- Datum: middle of the lower edge, on the back face; x right and y up as seen from outside, z outward.
- The part closes the 48 x 56 end of an antenna tracker's base and carries its controls, sockets and main board.
- Housing: M3 threads at (±20, 4), (±20, 52); inner side walls at x ±22.
- Main board: face at z −1.5, M2 screws at (±18.5, 21), (±18.5, 35).
- Display on the board: 22 x 20, centre (0, 42.5), glass at z 2.2; to be read at a slant.
- Two push buttons at (±4.75, 23.2): stem 2.4, flange 4.2 up to z 2.15, stem end z 5.7. They must not fall out or be pressed by accident.
- Round sockets at (±10.5, 13): body 8, M2 screws 6.6 to either side.
- Power socket at (−8, 4.8): 10.2 x 5.2.
- Plugged by hand, outdoors. 500 a year.

The base's controls and sockets pass through this plate, so the openings set its shape. I mill it from 6061-T6 in two set-ups, front and back.

It is 6 mm thick. A pocket 2.5 mm deep in the back takes the display with 0.3 mm over the glass, and it holds the buttons' flanges captive. The window is 19.6 x 15 mm. Its bevel runs 3 mm deep and leaves a 0.5 mm land over the display, so the edge hides little at a slant.

The buttons stand in an oval recess of three 0.4 mm steps. With the buttons resting on their switches, their ends are 0.3 mm below the front face, which guards them. The flanges have 0.35 mm of play under the pocket's floor, so a loose button can slide out until it stands 0.05 mm proud. A flat object then pushes it back only to the face, still 0.3 mm short of its switch.

Four posts, 1.5 mm high, carry the board. They run out to x ±21.9 and so centre the panel between the housing's walls with 0.1 mm on each side.

Below the pocket the full 6 mm remain, where the plugs pull. The web between the power opening and the round socket above it is 1.3 mm.

The part in CadQuery (millimetres):

```python
"""Panel."""

from math import cos, hypot, radians, sqrt, tan
import cadquery as cq

PITCH = {2: 0.4, 2.5: 0.45, 3: 0.5}
CLEAR = {2: 2.4, 3: 3.4}
HEAD_RECESS_D, HEAD_RECESS_DEPTH = 6.8, 1.7
BASE_W = 48
BASE_R = BASE_W / 2
DECK_Z = 56
WALL = 2
UPPER_CORNER_R = 3.2
PANEL_T, PANEL_CORNER, PANEL_CHAMFER = 6, 1.2, 0.5
PANEL_SCREW_INSET = 4
PANEL_SCREWS = [(s * (BASE_R - PANEL_SCREW_INSET), h) for h in (PANEL_SCREW_INSET, DECK_Z - PANEL_SCREW_INSET) for s in (1, -1)]
BEVEL, BEVEL_INSET, BEVEL_OUT = 3, 11.5, 0.5
WINDOW_W, WINDOW_H, WINDOW_Y, WINDOW_BEVEL = 19.6, 15, 41.7, 3
WINDOW_R, WINDOW_MOUTH_R = 1.8, 2.4
BUTTON_X = 4.75
BUTTON_Y = 23.2
BUTTON_HOLE = 2.7
BUTTON_CHAMFER = 0.2
BUTTONS = [(-BUTTON_X, BUTTON_Y), (BUTTON_X, BUTTON_Y)]
OVAL_WIDTHS, OVAL_STEP = (11, 8.5, 6), 0.4
OVAL_FLOOR = PANEL_T - len(OVAL_WIDTHS) * OVAL_STEP
SOCKET_X = 10.5
SOCKET_Y = 13
SOCKET_SCREW_X = 6.6
SOCKET_HOLE = 8.2
SOCKETS = [(-SOCKET_X, SOCKET_Y), (SOCKET_X, SOCKET_Y)]
SOCKET_SCREWS = [(x + s * SOCKET_SCREW_X, y) for x, y in SOCKETS for s in (1, -1)]
XT30_AT = (-8, 4.8)
XT30_W = 10.2
XT30_H = 5.2
XT30_R = 1.3
PANEL_POCKET_DEPTH, PANEL_POCKET_X, PANEL_POCKET_Y, DISPLAY_POCKET_X, DISPLAY_POCKET_Y = 2.5, 20.5, (19, 47), 15, 53
POST_H, POST_R = 1.5, 2.5
POST_THREAD = 4.2
POSTS = [(s * 18.5, h) for h in (21, 35) for s in (1, -1)]


def drill_depth(size, thread):
    """Depth of a blind thread's core hole, to its full diameter."""
    return thread + 1.6 * PITCH[size]


def drill_point(d):
    return d / 2 / tan(radians(59))


def tapped_hole(size, thread):
    """A blind thread that runs down from z = 0, with its core hole and the drill's point."""
    core, deep = size - PITCH[size], drill_depth(size, thread)
    points = [(0, 0), (size / 2, 0), (size / 2, -thread), (core / 2, -thread), (core / 2, -deep), (0, -deep - drill_point(core))]
    return cq.Workplane("XZ").polyline(points).close().revolve(360, (0, 0, 0), (0, 1, 0))


def vee_groove(a, b, top, depth):
    """A 90 degree groove with round ends from a to b, in the face z = top."""
    dx, dy = b[0] - a[0], b[1] - a[1]
    mouth = cq.Plane(origin=((a[0] + b[0]) / 2, (a[1] + b[1]) / 2, top), xDir=(dx, dy, 0), normal=(0, 0, -1))
    return cq.Workplane(mouth).slot2D(hypot(dx, dy) + 2 * depth, 2 * depth).extrude(depth - 0.2, taper=45)


def panel_bevels():
    """Start and end of the three bevelled edges."""
    x, y = BASE_R + BEVEL_OUT, DECK_Z + BEVEL_OUT
    return [((-x, BEVEL_INSET), (-x, DECK_Z - BEVEL_INSET)), ((BEVEL_INSET - BASE_R, y), (BASE_R - BEVEL_INSET, y)), ((x, DECK_Z - BEVEL_INSET), (x, BEVEL_INSET))]


def panel_window(wider=0.0, corner=WINDOW_R):
    return (
        cq.Sketch()
        .push([(0, WINDOW_Y)])
        .rect(WINDOW_W + 2 * wider, WINDOW_H + 2 * wider)
        .reset()
        .vertices()
        .fillet(corner)
    )


def xt30_opening(play=0.2):
    return (
        cq.Sketch()
        .push([XT30_AT])
        .rect(XT30_W + 2 * play, XT30_H + 2 * play)
        .reset()
        .vertices()
        .fillet(XT30_R + play)
    )


def panel_posts():
    """Posts for the main board; their ends centre the panel between the shells' walls."""
    x = POSTS[0][0]
    end = BASE_R - WALL - 0.1 - POST_R
    centres = [((x + end) / 2 * (1 if px > 0 else -1), y) for px, y in POSTS]
    return cq.Workplane("XY").pushPoints(centres).slot2D(end - x + 2 * POST_R, 2 * POST_R).extrude(-POST_H)


def panel_pocket():
    """The pocket around the posts, with the corners that a round cutter leaves."""
    low, high = PANEL_POCKET_Y
    r = UPPER_CORNER_R
    x, y1, y2 = POSTS[0][0], POSTS[0][1], POSTS[2][1]
    reach = POST_R + r
    side = PANEL_POCKET_X - r
    rise = sqrt(reach**2 - (x - side) ** 2)
    run = sqrt(reach**2 - (low + r - y1) ** 2)

    def touch(cx, cy, y):
        """Where the cutter centred on (cx, cy) touches the post at height y."""
        return (x + (cx - x) * POST_R / reach, y + (cy - y) * POST_R / reach)

    return (
        cq.Workplane("XY")
        .moveTo(0, low)
        .lineTo(x - run, low)
        .tangentArcPoint(touch(x - run, low + r, y1), relative=False)
        .tangentArcPoint(touch(side, y1 + rise, y1), relative=False)
        .tangentArcPoint((PANEL_POCKET_X, y1 + rise), relative=False)
        .lineTo(PANEL_POCKET_X, y2 - rise)
        .tangentArcPoint(touch(side, y2 - rise, y2), relative=False)
        .tangentArcPoint(touch(side, y2 + rise, y2), relative=False)
        .tangentArcPoint((PANEL_POCKET_X, y2 + rise), relative=False)
        .lineTo(PANEL_POCKET_X, high - r)
        .tangentArcPoint((side, high), relative=False)
        .lineTo(DISPLAY_POCKET_X, high)
        .lineTo(DISPLAY_POCKET_X, DISPLAY_POCKET_Y - r)
        .tangentArcPoint((DISPLAY_POCKET_X - r, DISPLAY_POCKET_Y), relative=False)
        .lineTo(0, DISPLAY_POCKET_Y)
        .mirrorY()
        .extrude(PANEL_POCKET_DEPTH)
    )


front = cq.Workplane("XY", origin=(0, 0, PANEL_T))
panel = (
    cq.Workplane("XY")
    .box(BASE_W, DECK_Z, PANEL_T, centered=(True, False, False))
    .edges("|Z")
    .chamfer(PANEL_CORNER)
    .faces(">Z")
    .edges()
    .chamfer(PANEL_CHAMFER)
)
for a, b in panel_bevels():
    panel = panel.cut(vee_groove(a, b, PANEL_T, BEVEL + BEVEL_OUT))

panel = panel.cut(cq.Workplane("XY").placeSketch(panel_window()).extrude(PANEL_T))
window_mouth = (
    cq.Workplane("XY")
    .placeSketch(
        panel_window().moved(cq.Location(cq.Vector(0, 0, PANEL_T - WINDOW_BEVEL))),
        panel_window(WINDOW_BEVEL, WINDOW_MOUTH_R).moved(cq.Location(cq.Vector(0, 0, PANEL_T))),
    )
    .loft(ruled=True)
)
panel = panel.cut(window_mouth)

for step, width in enumerate(OVAL_WIDTHS, 1):
    oval = front.center(0, BUTTON_Y).slot2D(2 * BUTTON_X + width, width).extrude(-step * OVAL_STEP)
    panel = panel.cut(oval)

panel = panel.cut(cq.Workplane("XY").placeSketch(xt30_opening()).extrude(PANEL_T))
panel = panel.union(panel_posts()).cut(panel_pocket())

panel = (
    panel.copyWorkplane(cq.Workplane("XY", origin=(0, 0, PANEL_T)))
    .pushPoints(PANEL_SCREWS)
    .cboreHole(CLEAR[3], HEAD_RECESS_D, HEAD_RECESS_DEPTH)
)
for spots, d in ((SOCKETS, SOCKET_HOLE), (SOCKET_SCREWS, 2)):
    panel = panel.copyWorkplane(cq.Workplane("XY", origin=(0, 0, PANEL_T))).pushPoints(spots).hole(d)
panel = (
    panel.copyWorkplane(cq.Workplane("XY", origin=(0, 0, OVAL_FLOOR)))
    .pushPoints(BUTTONS)
    .cskHole(BUTTON_HOLE, BUTTON_HOLE + 2 * BUTTON_CHAMFER, 90)
)

post_hole = tapped_hole(2, POST_THREAD).rotate((0, 0, 0), (1, 0, 0), 180)
for x, y in POSTS:
    panel = panel.cut(post_hole.translate((x, y, -POST_H)))

result = panel
```
